- Closes the spring chamber of a sprayer's hand valve, and backs the valve's spring.
- Datum z = 0: the end face of the chamber's boss, outward positive.
- Boss: outside thread 27 mm, root 24.8, pitch 3, 30° flanks, from z = −15 to −6.
- An O-ring, 18 × 2 mm, lies in a recess in the boss's end face and needs a flat face at z = 0.
- Spring: 9.4 mm outside. Its outer end must sit centred at z = 1. It pushes with 36 N when the valve is shut and 41 N when open.
- Liquid at 3 bar fills the chamber, out to the O-ring.
- Opened by hand for cleaning, with wet fingers.
- Outdoors, garden chemicals.
- 100,000 a year.

Pressure and spring push the cap off with 0.3 × π/4 × 22² + 41 = 155 N. Three turns of thread, with 0.8 to 0.9 mm of overlap a side, carry that easily.

The cap is a PP moulding, 19.5 mm long and 16.5 mm deep inside. Its floor is flat, as the O-ring seals on it, and 3 mm thick. A pocket 9.7 mm across and 1 mm deep centres the spring. Even if the whole floor were as thin as under the pocket, pressure would stress it to about 1.24 × 0.3 × 11² / 2² = 11 MPa. The spring, which pushes on a ring 8.3 mm across, would add 3 × 41 / (2π × 2²) × (1.3 × ln(11 / 4.15) + 0.35 × (1 − (4.15 / 11)²)) = 8 MPa. Together that is 19 MPa, below the 30 MPa or so at which PP yields.

Eight tapered ribs, 35 mm across at their widest, give wet fingers a hold while the wall between them stays even. The inside thread is cut on a lathe after moulding, and runs out in a groove, so that the cap always closes on the boss's face and not on the thread's end.

The model, in CadQuery:

```python
"""Spring cap, with its mouth on z = 0; the boss's end face, the brief's datum, lies at z = 16.5 here."""

from math import radians, tan
import cadquery as cq

PLAY = 0.3
DRAFT = 0.6
SLOPE = tan(radians(DRAFT))
BOSS_THREAD = (24.8, 27, 3, 0.6, 30, 3)
THREAD_PLAY = 0.2
SPRING_CAP = (19.5, 16.5, (31.5, 29.8), (8, 3.2, 35, 31.5), 1)
SPRING_CAP_X = -23
CORE_FOOT_X = -10.6
SPRING_SEAT = 1
VALVE_SPRING = dict(wire=1.1, outer=9.4, active_coils=9, free_length=44.5,  # 36 N with the valve shut
                    fitted_length=CORE_FOOT_X - SPRING_CAP_X + SPRING_CAP[1] + SPRING_SEAT)


def outline(*points):
    """A closed outline through (x, z) points."""
    return cq.Workplane("XZ").polyline(points).close()


def turned(*points):
    """Revolves a half section of (radius, height) points."""
    return outline(*points).revolve(360, (0, 0, 0), (0, 1, 0))


def cored(d, z0, z1):
    """A cored hole, d across at z0, that widens by its draft toward z1."""
    return turned((0, z0), (d / 2, z0), (d / 2 + SLOPE * abs(z1 - z0), z1), (0, z1))


def helix(thread, turns, play=0):
    """The numbered turns of a thread, turn 0 from half a pitch above z = 0; with play, the groove that it runs in."""
    root, crest, pitch, width, flank, _ = thread
    inner, outer, tip = root / 2 - 0.1, crest / 2 + play, (width + play) / 2
    foot = tip + (outer - inner) * tan(radians(flank))
    section = outline((inner, -foot), (outer, -tip), (outer, tip), (inner, foot))
    turn = section.sweep(cq.Wire.makeHelix(pitch, pitch, root / 2), isFrenet=True)
    return [turn.translate((0, 0, (k + 0.5) * pitch)) for k in turns]


def run_out(thread):
    """Diameter, start and end of the groove in which a nut's thread ends."""
    end = (thread[5] + 0.5) * thread[2]
    return thread[1] + 3 * THREAD_PLAY, end - thread[2] / 3, end + thread[2]


def inside_thread(body, thread):
    """Cuts the thread into a nut."""
    d, start, end = run_out(thread)
    body = body.cut(turned((0, start), (d / 2, start), (d / 2, end), (0, end)))
    for turn in helix(thread, range(-1, thread[5]), THREAD_PLAY):
        body = body.cut(turn)
    return body


def nut(sizes, bore, plain=1.2):
    """A ribbed nut as moulded, with its mouth on z = 0."""
    length, depth, (mouth, top), (count, width, wide, narrow), knee = sizes
    body = turned((0, 0), (mouth / 2 - knee / 4, 0), (mouth / 2, knee), (top / 2, length - 1), (top / 2 - 1, length), (0, length))
    sections = [
        cq.Sketch().rect(4, w).vertices().fillet(0.5).moved(cq.Location(cq.Vector(d / 2 - 2, 0, z)))
        for z, d, w in ((0.2, mouth - knee / 2 + 0.6, 0.85 * width), (knee, wide, width), (knee + 2.2, wide - 0.1, 0.97 * width),
                        (length - plain, narrow, 0.75 * width))
    ]
    rib = cq.Workplane("XY").placeSketch(*sections).loft(ruled=True)
    for k in range(count):
        body = body.union(rib.rotate((0, 0, 0), (0, 0, 1), k * 360 / count))
    return body.cut(cored(bore, depth, 0))


def minor(thread):
    """The bore of a nut."""
    return thread[0] + THREAD_PLAY


threaded = True

depth = SPRING_CAP[1]
cap = nut(SPRING_CAP, minor(BOSS_THREAD))
cap = cap.cut(cored(VALVE_SPRING["outer"] + PLAY, depth + SPRING_SEAT, depth))  # centres the spring
if threaded:
    cap = inside_thread(cap, BOSS_THREAD)

result = cap
```
